Up to 270 kg of cartons stand on this floor of a cage cart. It lies on a welded base of 30 mm square steel tubes, 700 mm wide and 780 mm long outside. From the base's centre, three cross tubes run at y = −200, 0 and 200 mm. The cage's 20 mm posts pass through the floor to the tubes: side posts at (±334, ±356), rear posts at (±317.7, 372.3). Hands reach the rim when the cart is loaded or pushed. It is used indoors, and 400 are needed a year. The maker's edge-finishing drum takes small parts only.

The tubes below do the carrying, so the floor can be thin. Its widest free strip is 170 mm, between two cross tubes. Spread over the floor inside the cage, 2,700 N is about 5.9 kPa, which bends such a strip with 21 N mm per mm of width. In 1.5 mm sheet that is 57 MPa, well inside S235. The same steel as the tubes lets it be welded to them all round.

It is laser cut to 698 × 778 mm. That leaves a 1 mm step to the tubes' outside for the weld.

The post holes are 20.3 mm. At the rear corners two of them lie 23 mm apart, and a sliver under 3 mm wide would remain between them. A 10 mm hole there takes it out and joins the two into one clean opening. The sheet is too large for the drum, so its rim is brushed by hand to a 0.3 mm break.

CAD program (OpenSCAD, mm):

```openscad
// Cart floor.

$fn = 96;

eps = 0.01;
EDGE_BREAK = 0.3;  // on the cut edges that a hand meets
CART_W = 700;
CART_L = 780;
CART_FLOOR_T = 1.5;
TUBE_D = 20;
SIDE_X = 334;
SIDE_HALF = 356;
SLEEVE_D = 26;
POST_STEP = (TUBE_D + SLEEVE_D) / 2 * cos(45);
END_HALF = SIDE_X - POST_STEP;
END_PANEL_Y = SIDE_HALF + POST_STEP;

function corners(x, y) = [[x, -y], [-x, -y], [x, y], [-x, y]];

function pair(x, y = 0) = [[x, y], [-x, y]];

// A plate centred on the origin, with rounded corners and chamfered rims.
module plate(width, length, thickness, radius, edge) {
    hull()
        for (p = corners(width / 2 - radius, length / 2 - radius))
            translate(p) {
                cylinder(r = radius - edge, h = thickness);
                translate([0, 0, edge])
                    cylinder(r = radius, h = thickness - 2 * edge);
            }
}

module holes(diameter, spots) {
    for (p = spots)
        translate([p[0], p[1], -eps])
            cylinder(d = diameter, h = CART_FLOOR_T + 2 * eps);
}

brushed = true;

difference() {
    plate(CART_W - 2, CART_L - 2, CART_FLOOR_T, 2, brushed ? EDGE_BREAK : 0);
    holes(TUBE_D + 0.3, concat(corners(SIDE_X, SIDE_HALF), pair(END_HALF, END_PANEL_Y)));  // the cage's posts pass through to the tubes
    holes(10, pair(SIDE_X - POST_STEP / 2, SIDE_HALF + POST_STEP / 2));
}
```
